- Covers the filter on a robot's litter bin and leads its air to a fixed suction port above. It is lifted off by hand.
- Datum: the lid's rim plane, in its middle; y aft, z up.
- Rests on a filter flange of 232 × 244 mm. An upstand of 225 × 237 mm, 3 mm high, can centre it.
- Outlet: 40 mm, centred at y −4.5. Its flat face must seal a foam ring of 44 to 62 mm. The face passes z 19 at the centre and falls 12° aft, so that the drawer's last travel squeezes the foam.
- As the drawer opens, port and foam pass aft over the lid: behind the outlet, within 35 mm of the centre line, nothing may rise above z 9.5.
- The base plate is at z 33. Under it the port's two screw ears reach out to x ±56, and their screw heads hang down to z 26.8; they too pass aft over the lid.
- Suction: 2.4 kPa over the whole lid.
- Washed often; 300 a year.

Suction loads the lid with 2,400 Pa × 0.232 × 0.244 m² = 136 N, so a thin panel needs ribs. Ribs, tower and rim in one washable piece mean moulding, in PP like other wet-washed ware.

The tray is 9 mm high with 2.5 mm walls, and fits over the filter's upstand with 1 mm of play. On top stand ribs 2 mm thick and 16 mm high, up to z 25, which is 1.8 mm under the port's screw heads. A cross rib with its 28 mm strip carries 0.067 N/mm over 224 mm, or 420 N·mm: about 2.3 MPa.

Behind the outlet the cross ribs stop at x ±38, which leaves a lane for the port; the panel there is at z 9. The long ribs beside the lane carry strips 50 mm wide over 236 mm, at about 4.4 MPa.

The outlet is a 68 mm tower cut off at 12°, wide enough for the whole foam ring. Its walls and the ribs have draft, and the core closes against the cavity to form the opening, so no slide is needed. The cross rib that runs through the tower stands 30 mm ahead of the outlet's centre, and not at the others' even pitch of 28 mm: there it would stand up to 0.2 mm proud of the sloping face, under the foam. At 30 mm the face is at z 25.2 or higher over the rib, whose top at z 25 stays buried.

The part in CadQuery (millimetres):

```python
"""Bin lid."""

import math
import cadquery as cq

SIDES = {"right": -1, "left": 1}
BOTH = tuple(SIDES.values())
THIN = 2


def tan(degrees):
    return math.tan(math.radians(degrees))


MOULD_WALL = 2.5
BASE_Z = 184
TRAY_Z = 35
TRAY_T = THIN
BIN, BIN_Y, BIN_CORNER, BIN_DRAFT = (232, 244, 111), -120.5, 10, 1.5  # the litter bin's width, length and height, its y in the robot, its corner radius and draft
BIN_TOP = TRAY_Z + TRAY_T + BIN[2]
FILTER_FLANGE = 3
LID_H = 9
LID_RIB, LID_RIB_H, LID_RIBS_X, LID_RIBS_Y = 2, 16, (38, 62, 86), (-84, -56, -30, 0, 28, 56, 84)  # about the outlet; they carry 2.4 kPa of suction, and the one at -30 stays under the outlet's sloping face
PORT_D = 40
PORT_PAD_D = 68
PORT_Z = 170
PORT_SLOPE = 12
BLOWER_Y = -125


def drafted(width, length, corner, height, draft, edge):
    """A round-cornered block that narrows upward, with a rounded top edge."""
    lean = height * tan(draft)
    profile = cq.Sketch().rect(width, length).vertices().fillet(corner)
    return (
        cq.Workplane("XY")
        .placeSketch(profile)
        .extrude(height, taper=draft)
        .faces(">Z")
        .edges()
        .fillet(min(edge, corner - lean - 0.5))
    )


LID_Z = BIN_TOP + FILTER_FLANGE
PORT_FACE = cq.Plane(
    origin=(0, BLOWER_Y - BIN_Y, PORT_Z - LID_Z),
    xDir=(1, 0, 0),
    normal=(0, math.sin(math.radians(PORT_SLOPE)), math.cos(math.radians(PORT_SLOPE))),
)


def lid_ribs(centres, width, length):
    return (
        cq.Workplane("XY", origin=(0, 0, LID_H - 1))
        .pushPoints(centres)
        .rect(width, length)
        .extrude(LID_RIB_H + 1, taper=0.6)
    )


def lid_body(inset):
    port = cq.Workplane("XY", origin=(0, BLOWER_Y - BIN_Y, 0))
    above = cq.Workplane(PORT_FACE).workplane(offset=-inset).rect(200, 200).extrude(60)
    lid = (
        port.circle(PORT_PAD_D / 2 - inset)
        .extrude(BASE_Z - LID_Z, taper=BIN_DRAFT)
        .cut(above)
        .union(drafted(BIN[0] - 2 * inset, BIN[1] - 2 * inset, BIN_CORNER - inset, LID_H - inset, BIN_DRAFT, 4 - inset))
    )
    if inset:
        bore = (
            cq.Workplane("XY", origin=(0, BLOWER_Y - BIN_Y, 0))
            .circle((PORT_D + 1) / 2)
            .extrude(BASE_Z - LID_Z, taper=BIN_DRAFT)
        )
        lid = lid.union(bore)
    return lid


def lid_outside():
    """Its ribs leave a lane behind the outlet, where the suction port passes as the drawer moves."""
    x, y, port, lane = BIN[0] / 2 - 4, BIN[1] / 2 - 4, BLOWER_Y - BIN_Y, LID_RIBS_X[0]
    middle_end = port - PORT_PAD_D / 2 + 2
    lengthwise = [(s * rib, 0) for s in BOTH for rib in LID_RIBS_X]
    full = [(0, port + rib) for rib in LID_RIBS_Y if rib < 0]
    short = [(s * (lane + x) / 2, port + rib) for rib in LID_RIBS_Y if rib >= 0 for s in BOTH]
    return (
        lid_body(0)
        .union(lid_ribs(lengthwise, LID_RIB, 2 * y))
        .union(lid_ribs([(0, (middle_end - y) / 2)], LID_RIB, middle_end + y))
        .union(lid_ribs(full, 2 * x, LID_RIB))
        .union(lid_ribs(short, x - lane, LID_RIB))
    )


result = lid_outside().cut(lid_body(MOULD_WALL))
```
